Four of these folding blades fly on each spraying drone, 1,200 a year, on the two rotors that turn anticlockwise seen from above. Each turns on a fixed steel sleeve, 11.8 mm across, whose axis is 30 mm from the shaft. Thrust washers of 24 mm grip it above and below, with 10 mm between them. The hub's raised middle begins 16 mm inboard of the pivot, and the blade must fold 90° either way past it. A pair lifts 59 N at 3,700 rpm in hover, for 1.8 N m at the shaft, and 98 N at 4,800 rpm. The next rotor's shaft is 848 mm away, so no tip may pass 400 mm from its own. Blades meet rain, spray and stalks, and operators buy spares often.

Blades are spares, so the price of each one matters, and a mould repeats the twisted shape. I use PA6-GF30. The tip reaches 358 mm from the shaft, because a wide disc needs less power. The chord is greatest, 63 mm at 19° of pitch, 75 mm out from the pivot. Toward the tip it narrows and flattens to about 6°, as the speed rises. The last 24 mm turn down.

The load that decides the root is the blade's own pull, about 2.2 kN at 4,800 rpm. The eye is 30 mm across, which clears the hub's middle as it folds. It is 6 mm thick, with an 18.4 mm boss bringing it to the washers' 10 mm. Solid nylon of 10 mm throughout would tend to form voids. The net section of 134 mm² carries 16 MPa on average; at the hole I estimate 57 MPa, where moist material breaks above 100. The shank is an oval of 29 × 5.7 mm. First blades need a pull test.

The part in CadQuery (millimetres):

```python
"""Blade CCW. The origin is on the pivot's axis, halfway up the eye; x runs out to the tip and z up, so the shaft is at x = -30."""

import math
import cadquery as cq

PIVOT_D = 12
ROOT_D = 30
ROOT_T = 10
EYE_T, EYE_BOSS_D = 6, 18.4
BLADE = [(2, 14.5, 0, 29, 0, 5.2), (17, 14.5, 0, 29, 0, 5.2), (32, 14, 2, 34, 9, 5.4), (50, 14.5, 5, 50, 19, 5), (75, 16, 6, 63, 19, 4.4),
         (110, 16, 6, 62, 15.5, 4.2), (155, 14.5, 6, 53, 12, 3.8), (200, 12.5, 6, 44, 9.5, 3.3), (245, 10, 6, 36, 8, 2.8),
         (282, 7.5, 6, 29, 7, 2.4), (304, 5.5, 5.5, 25, 6.5, 2.2), (314, 3, 2.5, 22, 6, 2.2), (322, -3, -4, 16, 6, 2.2), (328, -11, -11, 9, 6, 2)]
SHANK = (17, 50)  # between these spans the oval shank becomes an aerofoil


def polar(radius, angle):
    return radius * math.cos(math.radians(angle)), radius * math.sin(math.radians(angle))


def blade_point(station, share, side=0):
    """A point of a blade station at a share of the chord: on the camber line, or on the upper (1) or lower (-1) face."""
    span, ahead, above, chord, angle, thick = station
    run, drop = polar(chord, angle)
    foil = min(max((span - SHANK[0]) / (SHANK[1] - SHANK[0]), 0), 1)
    camber = 0.16 * foil * max(chord - 20, 0) * share * (1 - share)
    half = side * (thick * math.sqrt(share) * (1.3 * foil * (1 - share) + (1 - foil) * math.sqrt(1 - share)) + (1.2 - 0.8 * foil) * share ** 3)
    return cq.Vector(span, ahead - run * share, above - drop * share + camber + half)


def blade_section(station):
    shares = (0.03, 0.12, 0.3, 0.55, 0.8, 1)
    points = [*(blade_point(station, s, 1) for s in reversed(shares)), blade_point(station, 0), *(blade_point(station, s, -1) for s in shares)]
    return cq.Wire.assembleEdges([
        cq.Edge.makeSpline(points, parameters=list(range(len(points)))),
        cq.Edge.makeLine(points[-1], points[0]),
    ])


def make_blade_ccw():
    """Its pull of 2.2 kN at 4,800 rpm gives 57 MPa in the eye and 45 in the shank; hovering gives 35 and 29. Blades are paired to 0.1 g."""
    blade = cq.Workplane(obj=cq.Solid.makeLoft([blade_section(station) for station in BLADE]))

    # the eye, with a boss on each face
    half = [(ROOT_D - 0.2, EYE_T / 2), (EYE_BOSS_D + 0.8, EYE_T / 2), (EYE_BOSS_D, EYE_T / 2 + 0.4), (EYE_BOSS_D - 0.1, ROOT_T / 2), (0, ROOT_T / 2)]
    profile = [*((d, -z) for d, z in reversed(half)), (ROOT_D, 0), *half]
    eye = (
        cq.Workplane("XZ")
        .polyline([(d / 2, z) for d, z in profile])
        .close()
        .revolve(360, (0, 0), (0, 1))
    )

    # the gate's land
    land = cq.Workplane("XY", origin=(-ROOT_D / 2 - 0.1, 0, 0)).box(1.1, 3, 2.8, centered=(False, True, True))

    pivot = cq.Workplane("XY").circle(PIVOT_D / 2).extrude(ROOT_T, both=True)
    return blade.union(eye).union(land).cut(pivot)


result = make_blade_ccw()
```
